A sealed camera with a lamp rides beside a robot's turret and needs a closed body round it. Two aluminium connectors, 30 across and 180 apart, hold this body from one side and reach up to 4 inside its wall. The camera sits at the front end. It is 74 across for the first 24 and 50 from there to 60. Its cap has a spigot bored 75, which needs at least 5 of wall for two M4 screws from outside, above and below, 8 behind the front end. The rear is shut by a welded aluminium disc, whose rim adds 3 to the length. When the turret turns, a hood passes close behind, and 25 must stay free between them so that no finger is crushed. The body with its disc may therefore reach 51 behind the rear connector's centre. Spray and heat are usual; 120 a year.

Cap and camera set the bore: 75 plus two walls of a little over 5 gives 86, so I take 90 x 2 aluminium tube. In 6061 it welds to connectors and disc. Rolling one from sheet would add a seam for nothing.

The front connector's centre lies 41 behind the front end. Its edge then begins at 26, just behind the camera's wide part, and the narrow part passes its inner end freely. The rear connector follows 180 further on. Another 47 and the disc's 3 make 50, within the 51 allowed. That makes the tube 268 long.

It is sawn, then drilled: two holes of 30.25 in one side for the connectors, and a 4.5 hole through top and bottom for the cap's screws.

CAD program (CadQuery, mm):

```python
"""Pod tube. z = 0 is its front end and +Z runs to the rear; the connectors come from +X, and above and below lie along Y."""

import cadquery as cq

POD_Y = -401
POD_L = 268
POD_D = 90
POD_WALL = 2
POD_BOSS_YS = (-360, -180)
POD_BOSS_D = 30
POD_SCREW_Z = 8

POD_BORE = POD_D - 2 * POD_WALL

tube = cq.Workplane("XY").circle(POD_D / 2).circle(POD_BORE / 2).extrude(POD_L)

bosses = (
    cq.Workplane("YZ")
    .pushPoints([(0, y - POD_Y) for y in POD_BOSS_YS])
    .circle((POD_BOSS_D + 0.25) / 2)
    .extrude(POD_D)
)
screws = (
    cq.Workplane("XZ")
    .center(0, POD_SCREW_Z)
    .circle(4.5 / 2)
    .extrude(POD_D, both=True)
)

result = tube.cut(bosses).cut(screws)
```
